Inside a guitar's head each string winds on a roller. Its core is a knurled steel pin, 5.9 mm in diameter, which reaches 28 mm into the head from the inner face of the tuner's plate; use that face as datum. The pin passes through the plate in a 6 mm hole. We need the body round this pin.

It turns in a 10 mm bore in mahogany, 31 mm deep. Between 9.5 and 26.5 mm the bore crosses an open slot, where the string winds on. A 2 mm cross hole for the string goes through the pin at 18 mm. The tightest string pulls 80 N and puts 0.42 N m on the roller, which the body must pass to the pin for years without creeping round it. It turns slowly, by hand and without oil, and must not wear the wood or rub on the plate. Six to a guitar: 30,000 a year.

The sleeve has to grip the pin and slide in the wood. Moulding ABS straight on to the pin does the first: the plastic fills the knurl, so the 0.42 N m passes through shape and not through a press fit that could relax. A smooth plastic surface does the second, and needs no oil.

- **Diameter:** 9.7 mm, which leaves 0.15 mm all round in the bore and a wall of 1.9 mm on the pin.
- **Length:** it starts 0.1 mm from the plate, so it does not rub, and ends at 30 mm, 1 mm short of the bore's floor. It lies in wood on both sides of the string's slot, for over 9 mm near the plate and about 3 mm at the far end. The far wood carries it; at the near end the pin has only 0.05 mm all round in the plate's hole, so it bears on the plate before the sleeve meets the wood.
- **Far end:** closed, with 2 mm of plastic over the pin, so no steel edge touches the wood. A 0.4 mm chamfer leads it across the slot into the far bore.
- **String hole:** 2 mm, in line with the pin's.

The part in CadQuery (millimetres):

```python
"""Roller sleeve."""

import cadquery as cq

ROLLER_BORE = 10
WINDOW_IN = 18
PLATE_BORE = 6
PLAY = 0.1
CHAMFER = 0.4
PIN_D, PIN_L, SLEEVE_D, SLEEVE_L, STRING_HOLE_D = PLATE_BORE - PLAY, 28, ROLLER_BORE - 0.3, 30, 2

pin_hole = cq.Workplane("XY").circle(PIN_D / 2).extrude(-PIN_L)
string_hole = (
    cq.Workplane("XZ", origin=(0, 0, -WINDOW_IN))
    .circle(STRING_HOLE_D / 2)
    .extrude((SLEEVE_D + 1) / 2, both=True)
)

sleeve = (
    cq.Workplane("XY", origin=(0, 0, -PLAY))
    .circle(SLEEVE_D / 2)
    .extrude(-(SLEEVE_L - PLAY))
    .faces("<Z")
    .edges()
    .chamfer(CHAMFER)
    .cut(pin_hole)
    .cut(string_hole)
)

result = sleeve
```
